Cables enter a robot's foot through a flat connector plate at its rear. Coolant splash and oil mist must stay out of the joint between plate and foot.

- Plate: steel, 4 mm thick, 292 × 216 mm, corners R10.
- Foot: a milled iron face round an opening of 240 × 164 mm, on the plate's centre.
- Six M6 screws clamp the joint. From the centre they stand at 0 and ±135 mm across, ±97 mm up.
- The plate comes off for service and goes back on.
- Ambient temperature 0 to 45 °C.
- One for each of 1,500 robots a year.

Oil mist rules out natural rubber, so I take NBR. Both faces are flat and the plate is thin: a hard seal makes it bow between screws that stand up to 194 mm apart. So it is soft closed-cell sponge, 3 mm thick.

The outline is the plate's own, 292 × 216 with R10, so a wrongly placed gasket shows at once. The window is 244 × 168, 2 mm clear of the opening all round, so that no rubber hangs into the cables' way. That leaves a band 24 mm wide. The screw holes are Ø12 and lie inside the band, so the seal runs past them on both sides, 7 mm wide toward the window and 5 mm toward the edge.

Solid sheet, 1 mm thick with plain screw holes, would cover 22,000 mm². Six M6 screws at some 7.5 kN each make 2 MPa on average there, but the plate can't spread that. On the band it is 48 N/mm, and a strip of plate 24 × 4 mm, held fast at screws 194 mm apart, would bow by 6.6 mm under it. So solid sheet is pinched at the screws and loose midway, and coolant gets in.

In each hole of the sponge lies a steel washer for M6, 12 mm across and 1.6 mm thick, that stops the squeeze. The sponge then presses with some 0.1 MPa, and the same strip bows by 0.3 mm, against 1.4 mm of squeeze. A steel-rule die cuts outline, window and holes in one stroke.

The model, in CadQuery:

```python
"""Plate gasket."""

import cadquery as cq

PLATE_SCREWS = [(y, z) for y in (-135, 0, 135) for z in (-97, 97)]
PLATE_OUTLINE = (292, 216)
WINDOW = (244, 168)
CORNER_R = 10
WASHER_D = 12  # for M6, 1.6 thick; one in each hole stops the squeeze
# Soft closed-cell NBR sponge, drawn unsqueezed
T = 3

result = (
    cq.Workplane("XY")
    .rect(*PLATE_OUTLINE)
    .rect(*WINDOW)
    .extrude(T)
    .edges("|Z")
    .fillet(CORNER_R)
    .faces(">Z")
    .workplane(origin=(0, 0, T))
    .pushPoints(PLATE_SCREWS)
    .hole(WASHER_D)
)
```
